Two upright tubes guard the return runs of a pair of chains. They need small lugs, 200 a year in all.

Datum is the axis of an M6 screw that comes through a fixed steel plate. The guard tube is 30 mm square with 4 mm corner radii. It runs straight away from the screw and begins 16 mm from the datum. Its near face stands 8 mm off the plate, and the lug fills that gap. The plate gives 12 mm of land round the screw. The screw must hold without a loose nut, as there is no room for a spanner behind.

One lug in five sits across a tube instead and carries a small pipe clamp, also on an M6 screw. Please keep to one part for both uses.

Loads are the guard's own weight and an occasional knock.

The gap sets the thickness: an 8 mm plate, which is also enough for an M6 thread. Tapping the lug does away with the nut.

The lug is 50 x 22 mm. It reaches 12 mm behind the screw, to match the land, and 38 mm the other way. After the 16 mm up to the tube's end, 22 mm lie along the tube for the weld. The 22 mm width is the flat of the tube between its corner radii, so both long edges can take a fillet.

Laid across a tube, the same lug covers the full 30 mm and leaves 20 mm standing out with the thread in it, where the pipe clamp goes.

S235 is ample for a guard. The lugs are cut by laser, tumbled, tapped, and coated together with the tube.

The part in CadQuery (millimetres):

```python
"""Guard lug. The same lug, laid across a tube, carries the pipe clamp."""

import cadquery as cq

PLATE_T = 12  # stock plate
EDGE_R = 6
CHEEK_Y = 265  # side plates
SHOULDER_L = 16
CHAIN_Y = CHEEK_Y - SHOULDER_L / 2  # the runs that carry the carriage, inboard of its side plates
BRACKET_Y = 222  # inner faces of the idler brackets
BRACKET_OUT = BRACKET_Y + PLATE_T  # their outer faces, and the bearing plates'
GUARD = 30
GUARD_LUG, GUARD_LAND = (50, 22), 12  # it is screwed on by a lug at each end
GUARD_LUG_T = CHAIN_Y - GUARD / 2 - BRACKET_OUT
GUARD_TAP = 6

lug = (
    cq.Workplane("XY")
    .center(GUARD_LUG[0] / 2 - GUARD_LAND, 0)
    .rect(*GUARD_LUG)
    .extrude(GUARD_LUG_T)
    .edges("|Z")
    .fillet(EDGE_R / 2)
    .faces(">Z")
    .workplane(origin=(0, 0, 0))
    .hole(GUARD_TAP)
)

result = lug
```
